Along the front of a wet bench for hydrofluoric acid, a support carries the front edge of the lift-out deck and anchors three tracks for sliding splash shields. Datum: x = 0 at the bench's middle, y = 0 at the back of the front lip, z = 0 on the drip tray.

- Side walls, lip and drip tray are PP; the side walls' inner faces are at x = ±638.
- Deck plates lie at z = 10, their front edge at y = 29.5.
- Bearers of the same height carry the plates from y = 48 rearward.
- The tracks stand at z = 10, from y = 0 to 29, and are 30 high. Each is held by three M4 × 40 countersunk screws from its top, at y = 20 and x = -188, 0 and 188 from its middle; the middles are at x = -410, 0 and 410.
- The drip tray is 12 thick and must stay liquid-tight. Under each screw it has a blind recess, 8 in diameter and 3 deep, for a tip that reaches a little below z = 0.
- 200 N on the deck; acid splashes.
- 40 a year.

The screws end at z = 0, so all their thread has to be in this part and none in the tray. I make it one PP board, 1276 × 48 × 10 mm, which welds to the PP around it and stands acid splashes. Its thickness is the height between tray and deck, and gives each M4 screw 10 mm of thread.

The front 29 mm carry the tracks. Behind them, after a 0.5 mm gap, 18.5 mm are a ledge for the deck plates, and the board ends where the bearers begin. Nine small pads under the screws would hold the tracks as well, but would leave the deck's front edge unsupported between them.

It is routed from sheet with nine through holes, tapped M4. All nine lie on one line, 20 mm from the front edge.

CAD program (OpenSCAD, mm):

```openscad
// Deck sill.

$fn = 96;

T = 12;  // white PP sheet
XO = 650;
XI = XO - T;
INSIDE = [-XI, XI];
TRAY_Z = 868;
DECK = [890, 905];
DECK_SILL = [INSIDE, [T, 60], [TRAY_Z + T, DECK[0]]];
TRACK_X = [-410, 0, 410];
TRACK_Y = 32;
TRACK_SCREWS = [-188, 0, 188];

function size(ends) = ends[1] - ends[0];

module span(u, v) {
    translate([u[0], v[0]])
        square([size(u), size(v)]);
}

module holes(d, points) {
    for (p = points)
        translate(p)
            circle(d = d);
}

// A routed rectangular board with holes of diameter d at the points,
// lying flat, its corner at the origin.
module board(room, d, points) {
    u = room[0];
    v = room[1];
    translate([-u[0], -v[0], 0])
        linear_extrude(height = size(room[2]))
            difference() {
                span(u, v);
                holes(d, points);
            }
}

SILL_SCREWS = [for (x = TRACK_X, step = TRACK_SCREWS) [x + step, TRACK_Y]];

board(DECK_SILL, 4, SILL_SCREWS);
```
